- Keeps drinks spilled on a floor robot off its main board; 100,000 a year.
- Datum: the board's top face, midway between its two push switches. X left, Y aft, Z up.
- Board: X -56 to 86, Y -20 to 39, both front corners cut off. Components stand up to 10 high.
- Plugs enter sideways all round and need Z 0 to 7 free. The battery's plug, at X 70, Y 39, is 14 wide and 11 high.
- 2.9 mm screws with 5.5 mm heads pass through the board into posts at (-37, 20), (70, 20), (-30, -3) and (30, -3). They hold board and cover together.
- Button stems, 5.6 across, come down at (-11, 0) and (11, 0).
- Above, the shell's ribs end at Z 13.9. Its cups round the buttons end at Z 15.4 and drain onto this cover through slots, 6 to 8 ahead of each stem's middle.
- The board is live, so the cover must not feed a fire.

Water arrives from above and plugs from the side, so this is a tray turned upside down. Its skirt overhangs the board by 1.5 mm and stops 7.4 mm above it, leaving the plugs free. A notch 15 mm wide lets the taller battery plug in.

I mould it in flame-retardant polypropylene, 1.2 mm thick, since it carries no load beyond its screws. Four hollow columns reach down to the board, so the same screws clamp both. Each column's floor is 1.2 mm thick, with the screw's head sunk inside.

Every opening in the roof is a way in for water. The screw wells have collars 0.8 mm high. The 7.2 mm button holes have taller ones, which end 0.4 mm below the shell's cups, so what drains from the cups runs off outside them. The skirt leans by 2 degrees to leave the mould.

The shell's ribs and the battery's plug set the roof's height between them. The screw wells' collars end at Z 13.4, 0.5 mm under the ribs, and one rib crosses the two rear wells. A board 10% too thick lifts the collars by 0.16 mm, which leaves 0.34 mm for errors in the mouldings; with a roof 0.3 mm higher, only 0.04 mm would be left. Under the roof, 0.4 mm stays free over the battery's plug.

CAD program (CadQuery, mm):

```python
"""Splash cover, drawn in the robot's coordinates: the brief's datum lies at (0, -121, 57.6), and the axes point the same way."""

import cadquery as cq

SIDES = (1, -1)  # left, right


def pairs(*points):
    """Each point on the left, then on the right."""
    return [(side * p[0], *p[1:]) for p in points for side in SIDES]


THIN = 1.6
DRAFT = 1
PASSAGE = 3.3
TOP = 77
BUTTONS = pairs((11, -121))
BUTTON_STOP = TOP - 2.4
BUTTON_WAY = 7.2
BOARD = [(-56, -82), (-56, -133), (-48, -141), (70, -141), (86, -125), (86, -82)]
BOARD_RADIUS = 2
BOARD_SEAT, BOARD_THICK, BOARD_SCREWS = 56, 1.6, [(-37, -101), (70, -101), *pairs((30, -124))]
SPLASH_TOP, SPLASH_WALL, SPLASH_SKIRT, BATTERY_PLUG = 70.2, 1.2, 65, (15, 8)  # the room that the battery's plug takes in the skirt
SOCKETS = {"battery": (70, -82)}  # where each mouth lies on the board's edge


def level(z):
    return cq.Workplane("XY", origin=(0, 0, z))


def outline(z, grow):
    """The board's rounded outline at height z, grown all round."""
    return level(z).polyline(BOARD).close().offset2D(-BOARD_RADIUS).offset2D(BOARD_RADIUS + grow)


def discs(diameter, places, start, end, draft=0):
    """Round prisms from start, where they have their diameter, to end; they narrow by draft, or widen if it is negative."""
    return level(start).pushPoints(places).circle(diameter / 2).extrude(end - start, taper=draft)


def plug_notch():
    return (
        level(SPLASH_SKIRT)
        .center(*SOCKETS["battery"])
        .rect(*BATTERY_PLUG)
        .extrude(SPLASH_TOP - SPLASH_WALL - SPLASH_SKIRT, taper=5)
    )


low, wall = BOARD_SEAT + BOARD_THICK, SPLASH_WALL

cover = (
    outline(SPLASH_SKIRT, 1.5).extrude(SPLASH_TOP - SPLASH_SKIRT, taper=2)
    .cut(outline(SPLASH_SKIRT, 1.5 - wall).extrude(SPLASH_TOP - wall - SPLASH_SKIRT, taper=2))
    .cut(plug_notch())
    .union(discs(8.6, BOARD_SCREWS, low, SPLASH_TOP - 0.5, -DRAFT))
    # collars keep water out of the screws' wells and the buttons' holes
    .union(discs(9.2, BOARD_SCREWS, SPLASH_TOP - 0.3, SPLASH_TOP + 0.8))
    .union(discs(BUTTON_WAY + 2 * wall, BUTTONS, SPLASH_TOP - 0.3, BUTTON_STOP - THIN - 0.4))
    .cut(discs(6.3, BOARD_SCREWS, low + wall, SPLASH_TOP + 1, -DRAFT))
    .cut(discs(PASSAGE, BOARD_SCREWS, low, low + wall))
    .cut(discs(BUTTON_WAY, BUTTONS, SPLASH_TOP - wall, BUTTON_STOP))
)

result = cover
```
